We need 6,000 coil formers a year for the contactors in a house transfer switch. Each takes 4,000 turns of 0.14 mm enamelled wire for 230 V, under 0.5 mm of tape.

It stands on the yoke of an E-shaped core; measure from there and from the core's axis. The middle leg is 12 mm by 16 mm, at worst 16.5. The outer legs begin 15 mm either side of the axis. An armature leg of the same section comes down inside and moves 4 mm.

Housing ribs hold the former down at 22 mm height. They start 13.2 mm out along the 16 mm direction. A return spring, 24 mm outside and 22.2 mm inside, stands on top. The magnet can lift the core with 42 N (30 N estimated at 85% voltage, / 0.85²). A post stands 18.8 mm to one side. Indoors, 5 to 40 °C.

The former has to insulate the winding, let the armature slide and pass the core's lift to the ribs. It is moulded in flame-retardant PA6-GF30, which insulates and stays stiff beside a warm coil.

It is 22 mm high, the full distance from yoke to ribs, with 19 mm between the cheeks. Wound 5.6 mm deep, the coil fills 106 mm². The wire takes 4,000 × 0.0154 = 62 mm² of that, or 58%, which is practical to wind.

The 32.4 × 29.2 mm cheeks reach 3 mm under the ribs and stop 0.4 mm short of the outer legs, which keeps the winding off the steel.

The bore tapers from 17.1 × 12.8 mm at the top to 16.7 × 12.4 mm at the yoke, so the mould's core pulls out. Its corners lie inside the return spring's seat. The barrel's outer corners have a 1.5 mm radius to spare the thin wire.

At the yoke the thickest stack has 0.2 mm to spare, because such a moulding scatters by about ±0.1 mm. With a bore 0.2 mm narrower it would have only 0.02 mm, and might jam. The barrel's wall is 0.9 mm at its thinnest, at the rounded corners near the top of the bore.

The part in FreeCAD (millimetres):

```python
"""Bobbin."""

import math

import FreeCAD as App
import Part
from FreeCAD import Vector

DRAFT = 0.5
CORE_STACK = 16
MID_LEG = 12
STACK_ROOM = CORE_STACK + 0.5  # a stack may be half a lamination out
BOBBIN_H = 22
CHEEK = 1.5
CHEEK_W = 32.4
CHEEK_H = 29.2
BOBBIN_BORE = STACK_ROOM + 0.6, MID_LEG + 0.8  # at the top; the draft takes 0.4 by the yoke


def block(w, h, length, z=0):
    """A w by h block along +Y from y = 0, centred on height z, narrowing by the draft."""
    x, dz = w / 2, h / 2
    inset = length * math.tan(math.radians(DRAFT))
    return Part.makeWedge(
        -x, 0, z - dz, z - dz + inset, -x + inset,
        x, length, z + dz, z + dz - inset, x - inset,
    )


# Half of the bobbin, drafted from the parting plane y = 0
core_depth = MID_LEG / 2 + 1.6
core = block(CORE_STACK + 3.2, BOBBIN_H - CHEEK, core_depth, BOBBIN_H / 2)
corners = [
    e for e in core.Edges
    if abs(e.CenterOfMass.y - core_depth) < 1e-4 and abs(e.CenterOfMass.x) > 1
]
core = core.makeFillet(1.5, corners)
cheeks = [block(CHEEK_W, CHEEK, CHEEK_H / 2, z) for z in (CHEEK / 2, BOBBIN_H - CHEEK / 2)]
half = core.fuse(cheeks).removeSplitter()

body = half.fuse(half.mirror(Vector(0, 0, 0), Vector(0, 1, 0))).removeSplitter()

# The bore narrows downwards from the top
bore = block(*BOBBIN_BORE, BOBBIN_H).rotated(Vector(0, 0, 0), Vector(1, 0, 0), -90)
bore.translate(Vector(0, 0, BOBBIN_H))

result = body.cut(bore).removeSplitter()
Part.show(result)
```
